Subject: the sprung pin that holds the rear end of a docked drive unit.

All positions are from the front face of the bay's rear wall. The wall is 1.6 thick and guides the pin in a slot 3.86 wide. The docked drive's rear face is 3.3 in front of the wall; it has a round socket there, 3.95 at its mouth and 2 deep, and the pin pushes on its floor. To undock, the user pushes the drive back until it meets the wall. Without a drive, the pin must stay captive.

Behind the wall is a channel 5.4 wide that ends at 15.2. A coil spring in it, 4.8 outside and 3.6 inside, bears on that end. It is 11.5 long with the drive docked, and gives 7 N, rising to 12 N at the end of the push.

The drive is often put on aslant. Dry workshop use; 10,000 a year.

This is a small stepped round pin in thousands, which is cold-heading work: nose and spring pilot are extruded and the collar is upset, with no chips. C10C steel forms well, and is blackened against rust.

The nose is 3.7 in diameter, free in both the wall's slot and the drive's socket. Its tip tapers by 0.9 a side over 1 mm, so that it finds the socket when the drive comes on aslant.

The nose is 8 long. Its tip is 5.3 in front of the wall when docked, so the collar starts 1.1 behind the wall's inner face. With the drive gone, the pin moves forward those 1.1 mm and the collar stops it.

The collar is 5.2 in diameter and 1 thick, and takes the spring's end. A 3.2 pilot, 5 long, keeps the spring central; at full push it still ends 3.2 short of the channel's end.

The part in CadQuery (millimetres):

```python
"""Plunger."""

import cadquery as cq

PLUNGER_D = 3.7
PLUNGER_COLLAR = 8
CHANNEL_HALF = 2.7


def plunger_profile():
    """Nose, collar and spring pilot as (r, z); z = 0 is the nose's tip, 5.3 in front of the wall's front face when docked, and z runs back toward the spring."""
    r, collar, pilot = PLUNGER_D / 2, CHANNEL_HALF - 0.1, 1.6
    return [(0, 0), (r - 0.9, 0), (r, 1), (r, PLUNGER_COLLAR), (collar, PLUNGER_COLLAR), (collar, PLUNGER_COLLAR + 1), (pilot, PLUNGER_COLLAR + 1),
            (pilot, PLUNGER_COLLAR + 5.7), (pilot - 0.3, PLUNGER_COLLAR + 6), (0, PLUNGER_COLLAR + 6)]


result = cq.Workplane("XZ").polyline(plunger_profile()).close().revolve(360, (0, 0), (0, 1))
```
